- Pivot pin for folding joints in a channel-shaped tool handle. Three per tool: 90,000 a year.
- Datum: the handle's rear outer face, z = 0; the front outer face is at 24.8. Walls are 1.2 mm thick with 6.0 mm reamed bores.
- Between the walls it carries a stack of rings and tangs with 6.0 to 6.1 mm bores. The stack must stay squeezed by an M3 screw from the front, whose thread lies 0.5 to 4.0 mm below the front face.
- Worst load: 3.6 kN across the pin from a plier tang at z 12.9 to 19.9. In other places a 2.5 mm shear tang loads it with the same force, somewhere between z 2.4 and 7.4.
- The tangs swing about 175 degrees; oiled, sometimes wet.
- It is pushed in from the rear through the finished stack, driving out a dummy pin.
- The rear must be reachable with a key, to hold the pin while the screw is set.

Taken as a point load at z = 16.4 between the two walls, 3.6 kN bends the pin with about 19 N m. On 5.97 mm that is 900 MPa, so soft stainless is out. The barrel is 420, cold headed, drilled, tapped, hardened and then ground on the shank, which leaves 0.03 mm of play in the bores.

It is 24.6 mm long under the head, 0.2 mm short of the front face. The screw's head therefore lands on the wall and squeezes the stack instead of bottoming on the pin.

The M3 thread is 4.4 mm deep from the front end, enough for the screw, and the pin is solid at the middle of the plier tang. A 0.3 mm chamfer leads it from ring to ring. The head is 9.0 mm across and only 0.9 mm high, with a T8 six-lobe recess that runs slightly into the shank.

The part in OpenSCAD (millimetres):

```openscad
// Barrel. The head bears on z = 0, the handle's rear outer face; the shank runs toward -z, so the brief's z is reversed here.

$fn = 96;

BARREL_D = 5.97;
BARREL_SHORT = 0.2;
BARREL_LEAD = 0.3;
SHEET = 1.2;
WASHER_T = 0.4;
SPACER_L = 3.3;
TOOL_T = 2.0;
LOCK_T = 0.8;
JAW_T = 7.0;
Z_SHEAR = SHEET + SPACER_L + WASHER_T;
Z_KNIFE = Z_SHEAR + WASHER_T;
Z_HOOK = Z_KNIFE + TOOL_T + LOCK_T + WASHER_T;
Z_DISCS = Z_HOOK + TOOL_T + LOCK_T + 2 * WASHER_T;
Z_JAW = Z_DISCS + 2 * WASHER_T + JAW_T / 2;
DEPTH = Z_JAW + JAW_T / 2 + WASHER_T + SPACER_L + SHEET;
BARREL_HEAD = [9.0, 5.8, 0.9];
HEAD_RIM = 0.4;
LEAD_IN = [2.8, 0.1];
T8 = [2.4, 1.1];
TAP_DEPTH = 4.4;
BARREL_L = DEPTH - BARREL_SHORT;
eps = 0.01;

module six_lobe(across, depth, z) {
    translate([0, 0, z - depth])
        linear_extrude(depth)
            difference() {
                circle(d = across);
                for (a = [0:60:300])
                    rotate(a) translate([0.54 * across, 0]) circle(r = 0.18 * across);
            }
}

function head_profile(head) =
    let (across = head[0], top = head[1], height = head[2], mouth = LEAD_IN[0], dish = LEAD_IN[1])
    [
        [across / 2, 0],
        [across / 2, HEAD_RIM],
        [top / 2, height],
        [mouth / 2, height],
        [mouth / 2 - dish, height - dish],
        [0, height - dish],
    ];

function barrel_profile(head, length) =
    let (r = BARREL_D / 2)
    concat(
        [[0, -length], [r - BARREL_LEAD, -length], [r, BARREL_LEAD - length], [r, 0]],
        head_profile(head)
    );

difference() {
    rotate_extrude() polygon(barrel_profile(BARREL_HEAD, BARREL_L));

    six_lobe(T8[0], T8[1], BARREL_HEAD[2]);

    // M3
    translate([0, 0, -BARREL_L - eps]) {
        cylinder(r = 1.5, h = TAP_DEPTH + eps);
        cylinder(r = 1.25, h = TAP_DEPTH + 1.5 + eps);
    }
}
```
